A sliding latch locks a terminal base onto a top-hat rail. The base snaps on by hand; a screwdriver pushed in from the end draws the latch to release it. Datum: rail centre and rail face, x outward, z up, mm.
- Rail lip: edge at x 17.5, 1 to 1.5 thick below z 0. The base can shift 0.2 either way.
- Floor that it slides on: z 0 to 2, with a slot 6.3 wide from x 23.3 to 30.3 and an opening from x 39.7 outward.
- Spring 3.4 across, 10 long, between this part at x 27 and a fixed seat at x 37, 3.4 wide and reaching down to z -4.9.
- End wall: inner face x 43.9, with an opening 9.3 wide below z 3.8. It must stop the latch after 2 mm.
- Cabinet plate at z -7.5.
- Circuit board above the floor: underside z 6, solder pins down to z 5.1, none beyond x 34.1.
- Loads: 46 N down at the lip, 50 N from the screwdriver.
- 100,000 a year.

The latch must slide freely, snap over the lip and hang from a floor above it. One side profile does nearly all of that, so I mould it in PA6 V0, parted on its middle plane, with a single slide for the spring's trough.

The nose reaches x 16.2, 1.3 mm behind the lip. Its curved underside lets the rail push it outward, and a ramp on top closes on centred lips from 1.2 mm thick. The latch stops 0.2 mm short of a centred 1 mm lip, which keeps 0.17 mm of play in height. Drawn 2 mm, it clears a centred lip by 0.7 mm and a shifted one by 0.5 mm.

Two toes, 6 mm wide, hook over the floor. The lip's pull lies inward of both, so the front toe carries it all, about 55 N with the lever, and the latch's rear presses up against the floor. The front toe's stem meets the slot's end at rest. A lug rising to z 5.4 meets the end wall when the latch is drawn.

The trough is 3.8 mm wide at the top of the body and 3.7 mm at its own floor, and runs on to the end as the screwdriver's opening, where a rounded bead gives the blade something to bear on. The nose is cored to a 1.4 mm middle web.

CAD program (CadQuery, mm):

```python
"""Latch."""

import math

import cadquery as cq

DRAFT = 0.5
WALL = 1.0
FLOOR = 2
PLAY = 0.1
RAIL_T = 1
RECESS_X = 17.7
CATCH_X = 16.2
LIP_SLOT = 1.6
LENGTH = 90
NOTCH_Z = 3.8
ROOM_X = LENGTH / 2 - 1.1
BOARD_Z = 6
PAD_H = 2.2
LATCH_W = 9
LATCH_Z = -6.8
LATCH_TOP = -0.25
LATCH_END = 43.7
LATCH_T = 1.4
LATCH_TRAVEL = 2
PLATE_X, PLATE_Z = LATCH_END - LATCH_T, NOTCH_Z - 0.3
TROUGH_X, TROUGH_W, TROUGH_Z, TOOL_Z = 27, 3.8, -5.2, -3.7
TOE_X, TOE_Z, TOE_L, TOE_W, TOE_T, STEM_T, PEG_X = 23.3, FLOOR + 0.05, 3.2, 6, 2.6, 3.4, 37
HEEL_X, TIE_Z, STOP_X, STOP_Z = 40, -2.8, ROOM_X - LATCH_TRAVEL - 0.05, 5.4  # the stop lug and its tie
LATCH_FACE = [(RECESS_X, -RAIL_T), (RECESS_X - 0.7, -LIP_SLOT),
              (CATCH_X - PLAY, -LIP_SLOT, 0.2)]  # a ramp takes up most of a thin lip's play
LATCH = [*LATCH_FACE, (17.2, -4.8, 5), (19.4, LATCH_Z, 2), (LATCH_END, LATCH_Z, 0.9),
         (LATCH_END, PLATE_Z), (STOP_X, PLATE_Z, 0.2), (STOP_X, STOP_Z, 0.3), (HEEL_X, STOP_Z, 0.4), (HEEL_X, LATCH_TOP, 0.3),
         (22.8, LATCH_TOP, 0.4), (22.8, -PAD_H, 0.4), (RECESS_X + 0.3, -PAD_H, 0.4)]
LATCH_EYE = [(PEG_X, TROUGH_Z, 0.5), (39.6, TROUGH_Z), (40.2, -5.7), (PLATE_X, -5.7, 0.3), (PLATE_X, TIE_Z, 0.5), (PEG_X, TIE_Z, 0.5)]
NOSE_CORE = [(17.9, -3.1, 0.3), (19.7, -5.7, 1), (23.8, -5.7, 0.4), (23.8, -3.1, 0.4)]
BEAD_AT, BEAD_R = (PLATE_X + 0.2, -4.3), 0.6  # the screwdriver bears here
TOE = [(-TOE_L, LATCH_T, 0.4), (-TOE_L, 0.3), (0.5 - TOE_L, 0), (0, 0), (0, -3)]
FRONT_TOE, REAR_TOE = TOE + [(STEM_T, -3), (STEM_T, TOE_T, 0.8), (0, TOE_T, 0.8)], TOE + [(WALL, -3), (WALL, TOE_T)]


def outline(points):
    """A polygon; a third number rounds that corner."""
    wire = cq.Wire.makePolygon([cq.Vector(p[0], p[1], 0) for p in points], close=True)
    for x, y, radius in (p for p in points if len(p) == 3):
        corner = min(wire.Vertices(), key=lambda v: (v.Center() - cq.Vector(x, y, 0)).Length)
        wire = wire.fillet2D(radius, [corner])
    return wire


def drafted(wire, depth, plane="XZ", origin=(0, 0, 0)):
    """An outline extruded from a plane, narrowing with the draft and keeping sharp corners."""
    inset = abs(depth) * math.tan(math.radians(DRAFT))
    end = wire.offset2D(-inset, "intersection")[0].moved(cq.Location(cq.Vector(0, 0, depth)))
    solid = cq.Solid.makeLoft([wire, end])
    return cq.Workplane(obj=solid.moved(cq.Location(cq.Plane.named(plane, origin))))


def block(x0, x1, width, z0, z1):
    """A drafted block or pocket that narrows from z0 toward z1."""
    base = outline([(x0, -width / 2), (x1, -width / 2), (x1, width / 2), (x0, width / 2)])
    return drafted(base, z1 - z0, "XY", (0, 0, z0))


def latch_trough():
    """The spring's room, which runs on into the screwdriver opening."""
    return block(TROUGH_X - PLAY, PEG_X + 2, TROUGH_W + PLAY, BOARD_Z, TROUGH_Z).union(
        block(PEG_X, LENGTH / 2, TROUGH_W + PLAY, BOARD_Z, TOOL_Z)
    )


# one half, from the middle plane to the side
side = (0, -LATCH_W / 2, 0)
latch = drafted(outline(LATCH), LATCH_W / 2)

# eye for the screwdriver's tip
bead = cq.Face.makeFromWires(
    cq.Wire.makeCircle(BEAD_R, cq.Vector(*BEAD_AT, 0), cq.Vector(0, 0, 1))
)
eye = cq.Face.makeFromWires(outline(LATCH_EYE)).cut(bead).Faces()[0].outerWire()
latch = latch.cut(drafted(eye, -LATCH_W / 2, origin=side))

# the nose is cored to a middle web
latch = latch.cut(drafted(outline(NOSE_CORE), (LATCH_T - LATCH_W) / 2, origin=side))

# two toes that ride on the floor
for x, toe in ((TOE_X, FRONT_TOE), (HEEL_X, REAR_TOE)):
    latch = latch.union(drafted(outline(toe), TOE_W / 2, origin=(x, 0, TOE_Z)))

latch = latch.mirror("XZ", union=True).cut(latch_trough())

result = latch
```
